Lower housing of a turbomolecular pump, 1,500 a year. Heights in mm from its underside, angles from +x.
- Casing: joint at 77, bore 120; eight M5 threads on a 135 circle, ±5° about 42°, 132°, 222° and 312°.
- Outer drag stator: Ø109.92 pilot, seat at 81, lower end at 50. Inner: Ø85.92 pilot, seat at 43, bore 69. The rotor sleeve runs 0.25 from both.
- Motor stator: Ø44, 44 to 76.
- Bearing cartridge: from below, M36 × 1.5 and Ø34, up to 43; its Ø62 cover seats at 6.
- Brass water ring round the cartridge: 63 inside, 94 outside, 19 high, ports at 312°. Water must not touch aluminium.
- Drive: flat face at x = −66, sheds heat here; motor feedthrough at 31.
- Outlet G 1/4; vent and purge G 1/8.
- Frame: six M8 clearance holes on a 110 circle, at least four used.
- Seized rotor: estimated 2,000 N m.

The drag stators must run true to the bearing, so their seats and the cartridge bore share one block of 6061-T6, milled and bored. Recesses of 110 and 86 mm leave 0.08 mm of nominal play, which puts a stator about 0.04 mm off centre in a 0.25 mm gap.

A 2.5 mm wall stands round the motor. Between it and the inner stator lies a ring room 10 mm wide ((69 − 49) / 2), where the gas collects and drains through a 7.5 mm drilling to the outlet.

The body is 124 mm across below and 144 mm at the joint, so the four front casing screws are reached past it. The rear four lie in counterbores through the squared side that carries the drive. A seizure loads each screw with 2,000 / 0.0675 / 8 = 3.7 kN.

The water ring's ports take one of the six frame positions, which leaves five M8 threads.

The part in CadQuery (millimetres):

```python
"""Base."""

import cadquery as cq
from math import acos, atan2, cos, degrees, hypot, radians, sin, tan

G18 = 9.73
G14 = 13.16
CORE = {2.5: 2.05, 3: 2.5, 4: 3.3, 5: 4.2, 6: 5, 8: 6.8, G18: 8.8, G14: 11.8}  # tap drills
THREAD = {2.5: 10, 3: 7, 4: 9}  # tapped depths
CLEAR = {2.5: 2.9, 3: 3.4, 4: 4.5, 5: 5.5}  # clearance holes
COUNTERBORE = {3: 6, 4: 8, 5: 10}
BODY_D = 144
Z_JOINT = 77
STACK_D = 120
BASE_D, DRIVE_X, Z_BAND, Z_SCALLOP, SCALLOP_R = 124, -66, 56, 66, 40
SCALLOP_AT = BASE_D / 2 + SCALLOP_R + 0.3
SERVICE = -48  # the way that the water ports face
BOLT_R = 67.5
BOLT_SPREAD = 5
SPIGOT_D = STACK_D - 0.1
BOLT_ANGLES = [SERVICE + 90 * k + side * BOLT_SPREAD for k in range(4) for side in (-1, 1)]
Z_SPIGOT, WELL_D, Z_WELL, TOWER_D, SEAT_D, Z_SEAT = 81, 110, 45, 49, 86, 43  # room of the drag stages
MOTOR_D = 44
Z_MOTOR = 44
MOUNT_R, MOUNT_ANGLES, MOUNT_DEPTH = 55, [SERVICE + 60 * k for k in range(1, 6)], 12  # five M8 on 110
OUTLET_X, Z_OUTLET, OUTLET_BORE = -14, 32, 8
DRAIN_R, DRAIN_D = 29.5, 7.5  # from the last drag stage down to the outlet
DRAIN_Y = -(DRAIN_R**2 - OUTLET_X**2) ** 0.5
VENT_ANGLE, Z_VENT, VENT_FACE = -17, 66, 71
PURGE_ANGLE, Z_PURGE, PURGE_FACE = 3, 34, 61
SPOT_D, PURGE_D = 16, 4
PORT_DEPTH = {G18: 13.5, G14: 18}
PORT_SEAL = {G18: (13.5, 1.15), G14: (18.5, 1.5)}  # O-ring recesses
Z_LEADS, LEADS_POCKET, LEADS_SEAL, LEADS_BOLT_R = 31, (20, 36), 25.4, 16  # the feedthrough's port, with room for the coiled slack of the leads
Z_MOTOR_LEADS, LEADS_SLOT, LEADS_SLOT_R, Z_LEADS_SLOT = 36.5, 12, 21.8, 32  # they pass outside the cartridge
Z_SENSOR = 28
SENSOR_D = 4
SENSOR_R = 20
OUTLET_DRILLING, LEADS_DRILLING = (OUTLET_BORE, BASE_D / 2 + DRAIN_Y + 2), (8, -DRIVE_X - 18)  # diameter, depth
SENSOR_DRILLING = (SENSOR_D + 0.1, -DRIVE_X - SENSOR_R)
VENT_DRILLING, PURGE_DRILLING = (CORE[G18], VENT_FACE - WELL_D / 2 + 2), (PURGE_D, PURGE_FACE - 15)
EARTH_X, Z_EARTH = -25, 30
DRIVE_SCREWS = [(-30, 64), (52, 64), (-30, 14)]  # y, z
COOLER_H = 19
COOLER_IN = 63
COOLER_OUT = 94
COOLER_W = 80
COOLER_PLAY = 1
COOLER_BOLT_R = 51
COOLER_BOLTS = (35, -35, 150, -150)
EAR_D = 13
RING_ROOM = 1.5
DRAG_BOLT_R = 39
Z_COVER = 6
COVER_BOLT_R = 26.5
CARTRIDGE_D = 34
CARTRIDGE_THREAD = 36
CARTRIDGE_PITCH = 1.5
CARTRIDGE_THREAD_TO = 13
COLLAR_D = 39
COLLAR_H = 3.5


def polar(r, angle):
    return r * cos(radians(angle)), r * sin(radians(angle))


def turned(section):
    """The solid of revolution about z of a section given as (diameter, z)."""
    points = [(d / 2, z) for d, z in section]
    return cq.Workplane("XZ").polyline(points).close().revolve(360, (0, 0, 0), (0, 1, 0)).val()


def drilled(d, depth, tap=0, tap_depth=0):
    """The room of a blind hole with its drill point, from z = 0 downward."""
    mouth = [(d, -tap_depth), (tap, -tap_depth), (tap, 0)] if tap else [(d, 0)]
    return turned([(0, -depth - d / 2 * tan(radians(20))), (d, -depth), *mouth, (0, 0)])


def tapped(d, depth):
    return drilled(CORE[d], depth + d / 2, d, depth)


def port_room(thread):
    """The room of a pipe-thread port with its O-ring recess."""
    (seal_d, seal_h), depth = PORT_SEAL[thread], PORT_DEPTH[thread]
    return turned([(0, -depth - 2.5), (CORE[thread], -depth - 2.5), (CORE[thread], -depth), (thread, -depth),
                   (thread, -seal_h), (seal_d, -seal_h), (seal_d, 0), (0, 0)])


def radial(angle, r, z, aside=0):
    """A place on the side of the pump, with z outward and y up."""
    return cq.Location((0, 0, 0), (0, 0, 1), angle) * cq.Location((r, aside, z)) * cq.Location(cq.Plane.named("YZ"))


OUTLET, LEADS = radial(-90, BASE_D / 2, Z_OUTLET, OUTLET_X), radial(180, -DRIVE_X, Z_LEADS)
VENT, PURGE = radial(VENT_ANGLE, VENT_FACE, Z_VENT), radial(PURGE_ANGLE, PURGE_FACE, Z_PURGE)
EARTH = radial(90, BASE_D / 2, Z_EARTH, -EARTH_X)
DRIVE_HOLES = [radial(180, -DRIVE_X, z, -y) for y, z in DRIVE_SCREWS]
COVER_BOLTS = [polar(COVER_BOLT_R, 120 * k) for k in range(3)]
DRAG_BOLTS = [polar(DRAG_BOLT_R, 90 + 120 * k) for k in range(3)]
LEADS_BOLTS = [polar(LEADS_BOLT_R, 30 + 120 * k) for k in range(3)]
MOTOR_LEADS, SENSOR = radial(180, -DRIVE_X, Z_MOTOR_LEADS), radial(180, -DRIVE_X, Z_SENSOR)
FLIP = cq.Location((0, 0, 0), (1, 0, 0), 180)
Z_THREAD_END, Z_CORE_END, CARTRIDGE_CORE = Z_COVER + CARTRIDGE_THREAD_TO + 2.5, Z_COVER + CARTRIDGE_THREAD_TO + 5, CARTRIDGE_THREAD - CARTRIDGE_PITCH


def base_outline(d, z=0):
    """A circle, drawn out by two tangents to the face that takes the drive."""
    corner = (DRIVE_X, BASE_D / 2)
    x, y = polar(d / 2, degrees(atan2(corner[1], corner[0]) - acos(d / 2 / hypot(*corner))))
    return (
        cq.Workplane("XY", origin=(0, 0, z))
        .moveTo(x, y)
        .lineTo(*corner)
        .lineTo(DRIVE_X, -BASE_D / 2)
        .lineTo(x, -y)
        .threePointArc((d / 2, 0), (x, y))
        .close()
    )


def cylinders(points, d, h, z=0):
    return cq.Workplane("XY", origin=(0, 0, z)).pushPoints(points).circle(d / 2).extrude(h)


def cooler_room():
    r = COOLER_OUT / 2 + COOLER_PLAY
    ears = [polar(COOLER_BOLT_R, a) for a in COOLER_BOLTS[2:]]
    return (
        cq.Workplane("XY")
        .box(BODY_D / 2, COOLER_W + 2 * COOLER_PLAY, COOLER_H, centered=(False, True, False))
        .union(cylinders([(0, 0)], 2 * r, COOLER_H))
        .union(cylinders(ears, EAR_D + 2 * COOLER_PLAY, COOLER_H))
        .edges("|Z")
        .filter(lambda e: abs(hypot(e.Center().x, e.Center().y) - r) < 0.01)
        .fillet(4.5 - COOLER_PLAY)
        .cut(cylinders([(0, 0)], COOLER_IN - COOLER_PLAY, COOLER_H))
        .rotate((0, 0, 0), (0, 0, 1), SERVICE)
    )


scallops = [polar(SCALLOP_AT, SERVICE), polar(SCALLOP_AT, SERVICE + 90)]
p = (
    base_outline(BASE_D)
    .extrude(Z_BAND)
    .union(
        base_outline(BODY_D, Z_BAND)
        .extrude(Z_SCALLOP - Z_BAND)
        .cut(cylinders(scallops, 2 * SCALLOP_R, Z_SCALLOP - Z_BAND, Z_BAND))
    )
    .union(base_outline(BODY_D, Z_SCALLOP).extrude(Z_JOINT - Z_SCALLOP))
    .union(cylinders([(0, 0)], SPIGOT_D, Z_SPIGOT))
)

# Rooms for the drag stages, the motor and the bearing cartridge
p = p.cut(turned([(TOWER_D, Z_SEAT), (SEAT_D, Z_SEAT), (SEAT_D, Z_WELL), (WELL_D, Z_WELL), (WELL_D, Z_SPIGOT), (TOWER_D, Z_SPIGOT)]))
p = p.cut(turned([(0, 0), (COOLER_IN, 0), (COOLER_IN, Z_COVER), (COLLAR_D + 0.4, Z_COVER), (COLLAR_D + 0.4, Z_COVER + COLLAR_H), (CARTRIDGE_THREAD, Z_COVER + COLLAR_H),
                  (CARTRIDGE_THREAD, Z_THREAD_END), (CARTRIDGE_CORE, Z_THREAD_END), (CARTRIDGE_CORE, Z_CORE_END), (CARTRIDGE_D, Z_CORE_END),
                  (CARTRIDGE_D, Z_MOTOR), (MOTOR_D, Z_MOTOR), (MOTOR_D, Z_SPIGOT), (0, Z_SPIGOT)]))
p = p.cut(
    cq.Workplane("XY", origin=(-LEADS_SLOT_R / 2, 0, Z_LEADS_SLOT))
    .slot2D(LEADS_SLOT_R, LEADS_SLOT)
    .extrude(Z_MOTOR - Z_LEADS_SLOT)
)
p = p.cut(cooler_room())
p = p.cut(cylinders([polar(BOLT_R, a) for a in BOLT_ANGLES], CLEAR[5], Z_JOINT))
p = p.cut(cylinders([polar(BOLT_R, a) for a in BOLT_ANGLES[4:]], COUNTERBORE[5], Z_SCALLOP))
for room in (
    *[tapped(8, MOUNT_DEPTH).moved(cq.Location((*polar(MOUNT_R, a), 0)) * FLIP) for a in MOUNT_ANGLES],
    *[tapped(4, THREAD[4]).moved(cq.Location((*polar(COOLER_BOLT_R, SERVICE + a), COOLER_H)) * FLIP) for a in COOLER_BOLTS],
    *[tapped(4, THREAD[4]).moved(cq.Location((x, y, Z_COVER)) * FLIP) for x, y in COVER_BOLTS],
    *[tapped(3, THREAD[3]).moved(LEADS * cq.Location((x, y, 0))) for x, y in LEADS_BOLTS],
    *[tapped(3, THREAD[3]).moved(cq.Location((x, y, Z_SEAT))) for x, y in DRAG_BOLTS],
    *[tapped(4, THREAD[4]).moved(place) for place in (*DRIVE_HOLES, EARTH)],
):
    p = p.cut(room)

# Ports and their drillings
spot = turned([(0, 0), (SPOT_D, 0), (SPOT_D, 3), (0, 3)])
leads_pocket = turned([(0, -LEADS_POCKET[1]), (LEADS_POCKET[0], -LEADS_POCKET[1]), (LEADS_POCKET[0], -RING_ROOM),
                       (LEADS_SEAL, -RING_ROOM), (LEADS_SEAL, 0), (0, 0)])
for place, room in (
    (VENT, spot),
    (PURGE, spot),
    (LEADS, leads_pocket),
    (OUTLET, port_room(G14)),
    (VENT, port_room(G18)),
    (PURGE, port_room(G18)),
    (OUTLET, drilled(*OUTLET_DRILLING)),
    (cq.Location((OUTLET_X, DRAIN_Y, Z_SEAT)), drilled(DRAIN_D, Z_SEAT - Z_OUTLET)),
    (MOTOR_LEADS, drilled(*LEADS_DRILLING)),
    (SENSOR, drilled(*SENSOR_DRILLING)),
    (VENT, drilled(*VENT_DRILLING)),
    (PURGE, drilled(*PURGE_DRILLING)),
):
    p = p.cut(room.moved(place))

result = p
```
